This is the rear half of the body of a small astronaut-shaped camera. Datum: neck axis, y ahead, z from the ground; the seam is y = 0.

- Front half: 35.7 half-width at z 90; screw bosses at x ±28.5, y 8, z 70.8 and 97.
- Arm pegs: 8 mm, on z 110, with 11 mm flanges at x ±27.4 to 29.2 and 7.5 × 1.5 mm O-rings at ±31.45. They turn but mustn't pull out. From x ±33.35 outward, two opposite lugs of 6.55 mm radius on each arm end its swing against the body, 45° back and 75° forward.
- Head carrier: 2 mm wings at z 104, reaching x ±25.5, y −15 to −7; they need support. A tail at x 4.5 to 11.5 reaches back to y −30.1.
- Port board: 47.6 × 1.2 mm, corners of 0.6, top at z 84, inserted from behind to y −6. Three cables from inside the body plug into it behind the back wall, while the backpack is off. A plug at x −15.4 pushes it with 35 N.
- Backpack: covers x ±36, z 72 to 124; screws at x ±29.3, y −21, z 118.2; 2.2 mm pegs at x ±13, z 76.5; a 9 mm wide hook at z 73.
- Leg keys: 11 mm wide, at x ±19.8, back to y −10, through the floor at z 62.8.
- Neck: 40 mm opening in the roof. Under it turns the neck's 54 mm disc, z 117.9 to 119.9, which reaches back to y −27.
- 60,000 a year.

Almost everything here arrives from the front or from behind, so I mould the half in ABS with a 2 mm wall and draw it along y. Arm bores, flange slots, neck opening and leg slots are all cut by the seam. Each half then forms its share without slides, and closing the body traps the arms.

The backpack hides a window of 48.6 × 41.3 mm, through which the port board and its cables pass. The neck's disc and the head carrier's tail stand out through it too. Beside it stand two guides with blind slots for the port board. They overlap it by 0.9 mm each inside its rounded corners. The plug puts 29 N on the nearer one, 29 / (0.9 × 1.2) = 27 MPa on a 1.9 mm end wall.

Slots 2.1 mm high, with lead-ins, slide over the carrier's wings as the half goes on. Four tubes, 6.5 mm across at the tip, reach 8 mm past the seam to the front's bosses and sink the screw heads. Along the sides a thin tongue enters the front half and keeps the skins flush.

CAD program (FreeCAD, mm):

```python
"""Torso rear."""

import math
import FreeCAD as App
import Part
from FreeCAD import Vector

X, Y, Z = Vector(1, 0, 0), Vector(0, 1, 0), Vector(0, 0, 1)
SIDES = (1, -1)
FAR = 140  # reach of a cut that goes through everything
WALL = 2.0
SKIN_DRAFT, DRAFT = 2.0, 0.6  # on faces that show, and on bosses and ribs
SEAM = 0.1
PLAY = 0.2
LIP, LIP_HIGH, RIB = 0.95, 1.2, 1.2
LONG_SCREW = 9.5
PILOT, CLEAR, HEAD_ROOM, BOSS, TUBE, SCREW_FLOOR = 1.75, 2.5, 4.6, 4.4, 7.0, 1.6
SHOULDER_Z, ARM_SWING = 110, (-45, 75)
BOARD_THICK = 1.2
WELL_D = 40
PLATE_Z = 104
PLATE_THICK = 2
LEDGE_X, LEDGE_Y, LEDGE_LEAD = 23, (-16, -5), 1.2  # the slots that take the head carrier's wings
FLOOR_Z, ROOF_Z, TORSO_FULL = 62.8, 123, 2.6
TORSO = [(64.3, 33.1, 39.6, 23.6), (68, 34.4, 40.3, 24.5), (75, 35.4, 40.8, 25), (90, 35.7, 40.5, 25), (100, 35.6, 39.5, 25), (107, 35.3, 38.2, 25),
         (116, 34.5, 35.6, 25), (120.5, 33.6, 33.8, 24.8), (122.3, 32.7, 32.3, 24), (ROOF_Z, 31, 30, 22.6)]  # z, half width, front, back
BELLY = [(FLOOR_Z, 31, 37.3), (63.3, 32.3, 38.8)]
SEAT = [(52, 5, 14), (53.1, 13, 16.8), (55.7, 21.5, 19.5), (60, 27.8, 21.8), (FLOOR_Z, 31.6, 23)]
SEAT_RIM_Y = -10.4
BELT_Z = 76.6
GROOVE_WIDE = 1.4
GROOVE_DEEP = 0.5
TORSO_SCREW_X = 28.5
TORSO_SCREW_Z = (70.8, 97)
TORSO_TUBE_Y = 8
WINDOW_HALF, WINDOW_Z = 24.3, (79, 120.3)  # under the backpack
SOCKET_X, SOCKET_HIGH, FLANGE_SLOT, RING_GROOVE_X, RING_GROOVE_D, RING_GROOVE_WIDE = 26, 14, (27.2, 29.4), 31.45, 10.3, 1.9
NOTCH_X, NOTCH_FLOOR, NOTCH_PAD_HIGH, ARM_LUG_ANGLE = 33.2, 1.3, 16.4, 30
GUIDE_X, GUIDE_WIDE, GUIDE_PLAY = 22.3, 3.4, 0.15  # guides for the port board
PACK_FRONT = -12
PACK_SCREW_X, PACK_SCREW_Z, PACK_SEAT_Y = 29.3, 118.2, -21
PACK_SCREWS = [Vector(side * PACK_SCREW_X, PACK_SEAT_Y, PACK_SCREW_Z) for side in SIDES]
PACK_PEG_X, PACK_PEG_Z, PACK_PEG_D = 13, 76.5, 2.4
HOOK_WIDE = 10
HOOK_SLOT_Z = (72.3, 75)
PORT_Z, PORT_HALF, PORT_Y = 84, 23.8, (-37.6, -6)  # the port board's top face
ARM_X = 36.1
PEG_D = 8
PEG_BORE = 3.6
FLANGE_D = 11
PEG_HUB = 13.2
PEG_HOLE = PEG_D + PLAY
LEG_X = 19.8
KEY_WIDE = 11
KEY_Y = (-10, 21)
KEY_TOP = FLOOR_Z + WALL + 0.3


def block(xs, ys, zs):
    """A box between two values on each axis."""
    (x0, x1), (y0, y1), (z0, z1) = sorted(xs), sorted(ys), sorted(zs)
    return Part.makeBox(x1 - x0, y1 - y0, z1 - z0, Vector(x0, y0, z0))


ALL = (-2 * FAR, 2 * FAR)


def pin(tip, way, d, length, draft=DRAFT):
    """A round boss or core pin, d across at its tip, that widens along way by its draft."""
    root = d / 2 + length * math.tan(math.radians(draft))
    return Part.makeCone(d / 2, root, length, Vector(tip), way) if draft else Part.makeCylinder(d / 2, length, Vector(tip), way)


def rib(tip, way, across, wide, thick, length, draft=DRAFT):
    """A rib, wide (along across) by thick at its tip, that widens along way by its draft."""
    more = length * math.tan(math.radians(draft))
    up = across.cross(way)
    wedge = Part.makeWedge(0, 0, 0, -more, -more, wide, length, thick, thick + more, wide + more)
    wedge.Placement = App.Placement(Vector(tip) - across * (wide / 2) - up * (thick / 2), App.Rotation(across, way, up, "XYZ"))
    return wedge


def prism(face, way, start, end):
    """A face extruded along way, between two distances from where it is drawn."""
    return face.translated(way * start).extrude(way * (end - start))


def faired(rows):
    """Rows at fine steps, on curves that pass through the given ones and never overshoot them."""
    steps = [chord(a, b) for a, b in zip(rows, rows[1:])]
    rates = [[(v - u) / h for u, v in zip(a, b)] for a, b, h in zip(rows, rows[1:], steps)]
    slopes = [rates[0], *([2 * p * q / (p + q) if p * q > 0 else 0 for p, q in zip(a, b)] for a, b in zip(rates, rates[1:])), rates[-1]]
    fine = []
    for k, h in enumerate(steps):
        count = math.ceil(8 * h)
        for t in (i / count for i in range(count)):
            fine.append([(1 + 2 * t) * (1 - t) ** 2 * a + t * (1 - t) ** 2 * h * p + t * t * (3 - 2 * t) * b + t * t * (t - 1) * h * q
                         for a, b, p, q in zip(rows[k], rows[k + 1], slopes[k], slopes[k + 1])])
    return [*fine, list(rows[-1])]


def chord(a, b):
    return math.hypot(b[0] - a[0], max(abs(v - u) for u, v in zip(a[1:], b[1:])))


def inset(rows, wall):
    """The rows of the surface that lies wall inside these (outside, if negative)."""
    low, high = rows[0][0] + max(wall, 0), rows[-1][0] - max(wall, 0)
    least, inner = min if wall > 0 else max, []
    for z in (low + (high - low) * k / 300 for k in range(301)):
        near = [(row, math.copysign(math.sqrt(wall**2 - (row[0] - z) ** 2), wall)) for row in rows if abs(row[0] - z) <= abs(wall)]
        seam = min(near, key=lambda pair: abs(pair[0][0] - z))[0][4]
        inner.append([z, -least(-row[1] - off for row, off in near), least(row[2] - off for row, off in near), least(row[3] - off for row, off in near), seam])
    return [row for row in inner if row[2] - row[1] > 2 and row[3] - row[4] > 0.3]


def evenly(rows, count):
    """So many rows at even steps: a loft through uneven sections bulges."""
    run, out, k = [0], [], 0
    for a, b in zip(rows, rows[1:]):
        run.append(run[-1] + chord(a, b))
    for s in (run[-1] * i / (count - 1) for i in range(count)):
        while k < len(rows) - 2 and run[k + 1] < s:
            k += 1
        out.append([u + (v - u) * (s - run[k]) / (run[k + 1] - run[k]) for u, v in zip(rows[k], rows[k + 1])])
    return out


def spline(points, ends):
    """A cubic spline through points at whole parameters, with the given derivatives at its ends."""
    last = len(points) - 1
    poles = [points[0], points[0] + ends[0] * (1 / 3), *points[1:-1], points[-1] - ends[1] * (1 / 3), points[-1]]
    for _ in range(40):  # each pass brings the poles at least twice as close
        for k in range(1, last):
            before, after = 3 if k == 1 else 2, 3 if k == last - 1 else 2
            poles[k + 1] = (points[k] * 12 - poles[k] * before - poles[k + 2] * after) * (1 / (12 - before - after))
    curve = Part.BSplineCurve()
    curve.buildFromPolesMultsKnots(poles, [4] + [1] * (last - 1) + [4], [float(k) for k in range(last + 1)], False, 3)
    return curve.toShape()


def section(row, full, pull, slope):
    """Half a superellipse that stands on the seam and leans in by the draft; its plane falls by slope along the pull."""
    z, start, end, crest, seam = row
    half, high = (end - start) / 2, crest - seam
    lean = min(high * math.tan(math.radians(SKIN_DRAFT)), half / 2)
    place = lambda u, h: X * u + pull * h - Z * (slope * h)
    origin, points = X * (start + half) + pull * seam + Z * z, []
    for t in (math.pi * k / 14 for k in range(15)):
        size = (abs(math.cos(t)) ** full + abs(math.sin(t)) ** full) ** (-1 / full)
        points.append(origin + place((half - lean * size * math.sin(t)) * size * math.cos(t), high * size * math.sin(t)))
    ends = [place(-lean, way * high) * (math.pi / 14) for way in SIDES]
    return Part.Wire([spline(points, ends), Part.LineSegment(points[-1], points[0]).toShape()])


def sculpt(rows, full, pull, wall=0.0, past=0.0, slopes=(0, 0), count=40):
    """The half of a body that stands on its seam toward pull, lofted through level rows (z, from, to, crest, seam); crest and seam count along pull.
    wall: the surface so far inside. past: it begins so far behind the seam. slopes: the draft of its bottom and top."""
    fine, (low, high) = faired(rows), (rows[0][0], rows[-1][0])
    wires = []
    for z, start, end, crest, seam in evenly(inset(fine, wall) if wall else fine, count):
        slope = math.tan(math.radians(slopes[0] + (slopes[1] - slopes[0]) * (z - low) / (high - low)))
        wires.append(section((z + slope * past, start, end, crest, seam - past), full, pull, slope))
    return Part.makeLoft(wires, True, False, False, 8)


def pilot(mouth, way, deep):
    """The cored hole for a screw."""
    return pin(mouth, way, PILOT, deep, -DRAFT)


def torso_body(side, wall=0.0, past=0.5):
    """The front (1) or rear (-1) half of the torso."""
    rows = [*(BELLY if side > 0 else SEAT), *((z, half, front if side > 0 else back) for z, half, front, back in TORSO)]
    return sculpt([(z, -half, half, deep, 0) for z, half, deep in rows], TORSO_FULL, Y * side, wall, past, (-0.7 if side > 0 else -2, 1.2), 48)


def key_outline(more, flare):
    """The leg's key seen from above: round in front, square behind. Its slot flares toward the torso's seam."""
    half, centre, back = KEY_WIDE / 2 + more, KEY_Y[1] - KEY_WIDE / 2, KEY_Y[0] - more
    flank = [(half, centre), (half + flare, 0), (half, back + 0.8), (half - 0.7, back + 0.1)]
    corners = [Vector(x, y, 0) for x, y in [*flank, (0, back), *((-x, y) for x, y in reversed(flank))]]
    front = Part.Arc(corners[-1], Vector(0, centre + half, 0), corners[0]).toShape()
    return Part.Face(Part.Wire([*Part.makePolygon(corners).Edges, front]))


def shoulder_sectors(start, end, radius):
    """Two opposite sectors about the shoulder in side view, between two angles that count forward from straight down."""
    hub, edges = PEG_BORE / 2 + PLAY, []
    at = lambda size, angle: Vector(0, size * math.sin(math.radians(angle)), SHOULDER_Z - size * math.cos(math.radians(angle)))
    for turn in (0, 180):
        a, b, c = start + turn, end + turn, start + turn + 180
        edges += [Part.LineSegment(at(hub, a), at(radius, a)).toShape(),
                  Part.Arc(at(radius, a), at(radius, (a + b) / 2), at(radius, b)).toShape(),
                  Part.LineSegment(at(radius, b), at(hub, b)).toShape(),
                  Part.Arc(at(hub, b), at(hub, (b + c) / 2), at(hub, c)).toShape()]
    return Part.Face(Part.Wire(edges))


ARM_LUG = [side * ARM_LUG_ANGLE / 2 - sum(ARM_SWING) / 2 for side in (-1, 1)]


def torso_openings():
    """What the seam of the torso cuts in half: the neck's well, the shoulder sockets and the slots for the legs."""
    cuts = [pin((0, 0, ROOF_Z - 2 * WALL), Z, WELL_D, FAR, 0)]
    notches = shoulder_sectors(ARM_LUG[0] + ARM_SWING[0] - 0.3, ARM_LUG[1] + ARM_SWING[1] + 0.3, PEG_HUB / 2 + PLAY)  # what the arm's two lugs sweep
    for side in SIDES:
        cuts += [pin((side * (SOCKET_X - 1), 0, SHOULDER_Z), X * side, PEG_HOLE, FAR, 0),
                 pin((side * (RING_GROOVE_X - RING_GROOVE_WIDE / 2), 0, SHOULDER_Z), X * side, RING_GROOVE_D, RING_GROOVE_WIDE, 0),
                 prism(notches, X, side * NOTCH_X, side * FAR),
                 prism(key_outline(SEAM, PLAY).translated(X * (side * LEG_X)), Z, FLOOR_Z - 0.5, KEY_TOP + 0.5)]
    return cuts


def shoulder_pads(way):
    """A box on each side: its walls are the two bearings of the arm's peg, and its slot traps the peg's flange."""
    near, far = FLANGE_SLOT
    socket, notch = [rib(((x + ARM_X + 4) / 2, -2 * way.y, SHOULDER_Z), way, X, ARM_X + 4 - x, high, FAR / 4)
                     for x, high in ((SOCKET_X, SOCKET_HIGH), (NOTCH_X - NOTCH_FLOOR, NOTCH_PAD_HIGH))]
    slot = rib(((near + far) / 2, -2 * way.y, SHOULDER_Z), way, X, far - near + SEAM / 2, FLANGE_D + 3 * PLAY, FAR / 4, -DRAFT)
    pad = socket.fuse(notch).removeSplitter().cut(slot)
    return [pad, pad.mirror(Vector(0, 0, 0), X)]


def belt(side):
    groove = rib((0, -2 * side, BELT_Z), Y * side, X, FAR, GROOVE_WIDE - 0.4, FAR / 3)
    groove = groove.cut(torso_body(side, GROOVE_DEEP, 1))
    if side < 0:
        groove = groove.cut(rib((0, -FAR / 3, BELT_Z), Y, X, WELL_D, FAR, FAR / 2))  # none across the middle of the back, which the backpack covers
    return groove


def leg_room():
    """Under the floor and ahead of the seat's rim: the legs stand here."""
    drop = 2 * WELL_D * math.tan(math.radians(DRAFT))
    corners = [(SEAT_RIM_Y, 0), (SEAT_RIM_Y, FLOOR_Z - 0.1), (SEAT_RIM_Y + 2 * WELL_D, FLOOR_Z - 0.1 + drop), (SEAT_RIM_Y + 2 * WELL_D, 0), (SEAT_RIM_Y, 0)]
    return prism(Part.Face(Part.makePolygon([Vector(0, y, z) for y, z in corners])), X, -FAR, FAR)


def pack_window():
    box = block((-WINDOW_HALF, WINDOW_HALF), (PACK_FRONT, -FAR), WINDOW_Z)
    return box.makeFillet(2, [e for e in box.Edges if e.BoundBox.YLength > 1])


def board_guides():
    """Two ribs beside the window, each with a blind slot: the port board slides in from behind, and their ends take the push of the plugs."""
    return [rib((side * (GUIDE_X + GUIDE_WIDE / 2), PORT_Y[1] + WALL, PORT_Z - BOARD_THICK / 2), -Y, X, GUIDE_WIDE, BOARD_THICK + 2 * (GUIDE_PLAY + RIB), WELL_D) for side in SIDES]


def board_slot():
    return rib((0, PORT_Y[1] + SEAM, PORT_Z - BOARD_THICK / 2), -Y, X, 2 * (PORT_HALF + GUIDE_PLAY), BOARD_THICK + 2 * GUIDE_PLAY, WELL_D)


def carrier_ledges():
    """A slot with a lead-in on each shoulder's box: the head carrier's wings rest in them, so that the head is carried behind its neck as well as ahead of it."""
    (end, mouth), gap = LEDGE_Y, PLATE_THICK + SEAM
    z, wide = PLATE_Z + gap / 2, 2 * (LEDGE_X + GUIDE_WIDE + WALL)
    slot = [rib((0, end, z), Y, X, wide, gap, mouth - end), rib((0, mouth - LEDGE_LEAD, z), Y, X, wide, gap, LEDGE_LEAD, 30)]
    return [rib((side * (LEDGE_X + GUIDE_WIDE / 2), mouth, z), -Y, X, GUIDE_WIDE, gap + PLAY + 2 * RIB, WELL_D).cut(slot) for side in SIDES]


tubes = [Vector(side * TORSO_SCREW_X, TORSO_TUBE_Y, z) for side in SIDES for z in TORSO_SCREW_Z]
hook_slot = block((-HOOK_WIDE / 2 - 0.4, HOOK_WIDE / 2 + 0.4), (PACK_FRONT, -FAR), HOOK_SLOT_Z)

room = torso_body(-1, WALL, LIP_HIGH + 1)
room = room.cut(rib((0, LIP_HIGH + 2, FLOOR_Z + WALL / 2 + 0.1), -Y, X, FAR, WALL - 0.2, WELL_D))  # the floor
room = room.cut([*shoulder_pads(-Y), *board_guides(), *carrier_ledges(), *(pin(tube, -Y, TUBE, WELL_D) for tube in tubes)])
room = room.cut([rib((tube.x + math.copysign(TUBE / 2, tube.x), 2, tube.z), -Y, X, TUBE, 3, WELL_D) for tube in tubes])  # webs to the wall
room = room.cut([pin(screw + Y * (LONG_SCREW + 1), -Y, BOSS, LONG_SCREW) for screw in PACK_SCREWS])

window = pack_window().cut([*board_guides(), *carrier_ledges()])

tongue = torso_body(-1, WALL - LIP, LIP_HIGH + 0.5)
tongue = tongue.common(block(ALL, (-0.3, LIP_HIGH), (KEY_TOP + 1.5, FAR)))
tongue = tongue.cut(block(ALL, ALL, (TORSO_SCREW_Z[1], SHOULDER_Z + NOTCH_PAD_HIGH / 2 + 1)))
tongue = tongue.cut([block(ALL, ALL, (z - 2.5, z + 2.5)) for z in TORSO_SCREW_Z])

part = torso_body(-1)
part = part.cut(belt(-1))
part = part.cut(block(ALL, (0, FAR), ALL))
part = part.fuse([tongue, *(pin(screw, Y, BOSS, LONG_SCREW) for screw in PACK_SCREWS)])
part = part.cut(room)
part = part.fuse([pin(tube, -Y, TUBE - 0.5, TORSO_TUBE_Y, 1.5) for tube in tubes])
for cut in (leg_room(), window, board_slot(), hook_slot, torso_openings()):
    part = part.cut(cut)
for tube in tubes:
    part = part.cut([pin(tube, -Y, CLEAR, 2 * SCREW_FLOOR, 0), pin(tube - Y * SCREW_FLOOR, -Y, HEAD_ROOM, WELL_D)])
part = part.cut([pilot(screw, Y, LONG_SCREW) for screw in PACK_SCREWS])
part = part.cut([pin((side * PACK_PEG_X, PACK_FRONT, PACK_PEG_Z), -Y, PACK_PEG_D + SEAM / 2, FAR, 0) for side in SIDES])

result = part.removeSplitter()
Part.show(result)
```
